- Turns a robot's driven wheel about a vertical axis and holds the last shaft of its drive.
- Datum: that axis, and z from the floor.
- Steering bearing: bore 80 mm, inner ring 87 mm, z = 88.9 to 98.9; clamp plates press its inner ring from below.
- Wheel: 101.6 × 38.1 mm, axle along x, top at z = 101.6.
- Two forks hang below: M5 at (±27, ±19), 3 mm dowels at (±27, ±25.5).
- Bevel pinion's two bearings, 22 × 7 mm, at x = 27.94: z = 102.5 to 109.5 and 118 to 125. Thrust about 30 N upward.
- A 10 mm column is fixed upright at the centre.
- Drive: toothed belt, 5 mm pitch, 9 mm wide, middle at z = 109, from a 10-tooth pulley; 6:1.
- Room: a fixed plate outside 94 mm diameter up to z = 101.6; gears from z = 127.
- Load: wheel 120 N; steering 20 N m peak. 4 a year.

Seven neighbours meet round one axis, so this is one piece of 6061, turned from bar. The 60 belt teeth are milled straight into its rim, which saves a separate pulley and its fastening.

The 80 mm spigot presses into the steering bearing and stops 0.1 mm short of the clamp plates, so that they grip the ring and not the turret. An 86 mm shoulder bears on the inner ring only.

A 41 mm slot lets the wheel rise into the turret, with 1.9 mm above the tread, but only 0.9 mm where the pinion's lower bearing stands over the tread's edge. This keeps the module low.

The pinion's bearings share one bore from below, which ends in a 1 mm lip at z = 125 that takes the thrust. Where the bore passes inside the spigot only 1.1 mm of wall is left, but the steering bearing's ring backs it there. Two 25 mm holes and a 19 mm one opposite the pinion take out weight. The dowel holes are a sliding 3.02 mm and set the forks.

CAD program (FreeCAD, mm):

```python
"""Turret. Carries the forks inside the steering bearing; its rim is the large pulley. z is the height above the floor."""

import math
import FreeCAD as App
import Part
from FreeCAD import Vector

TUBE_H = 50.8
M5_HOLE = 5.5
LEAD = 0.5
TIGHT = 0.012
BEARINGS = {  # bore, inner ring, outside, width
    "626": (6, 10.2, 19, 6), "686": (6, 8.4, 13, 5), "696": (6, 8.9, 15, 5), "608": (8, 12.5, 22, 7),
    "6800": (10, 12.9, 19, 5), "R6": (9.525, 14, 22.225, 7.14), "turret": (80, 87, 100, 10)}
MODULE = 1.27
BELT_PITCH = 5
BELT_LINE = 0.57
GROOVE_R, GROOVE_DEPTH = 1.6, 2.2  # grooves for the belt's teeth
RAIL_Z = 38.1
RAIL_TOP = RAIL_Z + TUBE_H
SECOND_Z = 27
THIRD_Z = 17
TURRET_Z = 60
BEVEL_X = MODULE * (SECOND_Z + THIRD_Z) / 2
PULLEY_Z, PULLEY_TOP, TURRET_TOP, TURRET_LIP, TURRET_BOSS, TURRET_SLOT, TURRET_RELIEF = 103.5, 114.5, 126, 1, 82, 41, 25
RING_NIP = 0.1
FORK_T = 9.5
FORK_OUT = 31.75
FORK_SCREW = 19
DOWEL_IN = 7.5
DOWEL_SLIP = 3.02
FORK_DOWEL = 25.5
FORK_X = FORK_OUT - FORK_T / 2


def polar(r, angle):
    return Vector(r * math.cos(math.radians(angle)), r * math.sin(math.radians(angle)), 0)


SIDES = (-1, 1)


def mirrored(*points):
    return [(s * x, y) for x, y in points for s in SIDES]


def block(x0, x1, y0, y1, z0, z1):
    return Part.makeBox(x1 - x0, y1 - y0, z1 - z0, Vector(x0, y0, z0))


def disc(d, z0, z1, at=(0, 0)):
    return Part.makeCylinder(d / 2, z1 - z0, Vector(*at, z0))


def holes(d, points):
    """Holes through all."""
    return [disc(d, RAIL_TOP - 1, TURRET_TOP + 1, p) for p in points]


def blind(d, depth, points):
    """Drilled holes with their point, into faces that look down."""
    tool = Part.makeCylinder(d / 2, depth).fuse(Part.makeCone(d / 2, 0, 0.3 * d, Vector(0, 0, depth)))
    return [tool.translated(Vector(*p)) for p in points]


def repeated(count, spans):
    """The face inside one pitch's spans of (radius, degrees), repeated all round: a span of two points is an arc, of one a line."""
    last, edges = polar(spans[-1][-1][0], spans[-1][-1][1] - 360 / count), []
    for k in range(count):
        for span in spans:
            points = [polar(r, a + k * 360 / count) for r, a in span]
            curve = Part.Arc(last, *points) if len(points) == 2 else Part.LineSegment(last, *points)
            edges.append(curve.toShape())
            last = points[-1]
    return Part.Face(Part.Wire(edges))


def pulley_r(teeth):
    """Outside radius of an HTD pulley."""
    return teeth * BELT_PITCH / math.tau - BELT_LINE


def pulley(teeth):
    r = pulley_r(teeth)
    waist = math.hypot(r - GROOVE_DEPTH + GROOVE_R, GROOVE_R)
    mouth, side = (math.degrees(math.asin(GROOVE_R / at)) for at in (r, waist))
    return repeated(teeth, [[(r, -180 / teeth), (r, -mouth)], [(waist, -side)], [(r - GROOVE_DEPTH, 0), (waist, side)], [(r, mouth)]])


FORK_SCREWS = [(s * FORK_X, t * FORK_SCREW) for s in SIDES for t in SIDES]
FORK_DOWELS = [(s * FORK_X, t * FORK_DOWEL) for s in SIDES for t in SIDES]
BEVEL_HEAD = TURRET_TOP - TURRET_LIP

spigot, shoulder, _, width = BEARINGS["turret"]
seat, foot = BEARINGS["608"][2], RAIL_TOP + RING_NIP

turret = Part.makeCone((spigot - 1) / 2, (spigot + TIGHT) / 2, LEAD, Vector(0, 0, foot))
turret = turret.multiFuse([
    disc(spigot + TIGHT, foot + LEAD, RAIL_TOP + width),
    disc(shoulder - 1, RAIL_TOP + width, PULLEY_Z),
    disc(TURRET_BOSS, PULLEY_Z, TURRET_TOP),
    pulley(TURRET_Z).translated(Vector(0, 0, PULLEY_Z)).extrude(Vector(0, 0, PULLEY_TOP - PULLEY_Z)),
]).removeSplitter()
turret = turret.cut(block(-TURRET_SLOT / 2, TURRET_SLOT / 2, -shoulder, shoulder, RAIL_TOP, PULLEY_Z))
turret = turret.cut(holes(BEARINGS["6800"][0], [(0, 0)]))
turret = turret.cut(holes(M5_HOLE, FORK_SCREWS))
turret = turret.cut(blind(DOWEL_SLIP, DOWEL_IN, [(*p, foot) for p in FORK_DOWELS]))
turret = turret.cut(holes(seat - 3, mirrored((BEVEL_X, 0))))
turret = turret.cut(holes(TURRET_RELIEF, [(0, s * TURRET_RELIEF) for s in SIDES]))
turret = turret.cut(disc(seat - TIGHT, RAIL_TOP, BEVEL_HEAD, (BEVEL_X, 0)))

result = turret.removeSplitter()
Part.show(result)
```
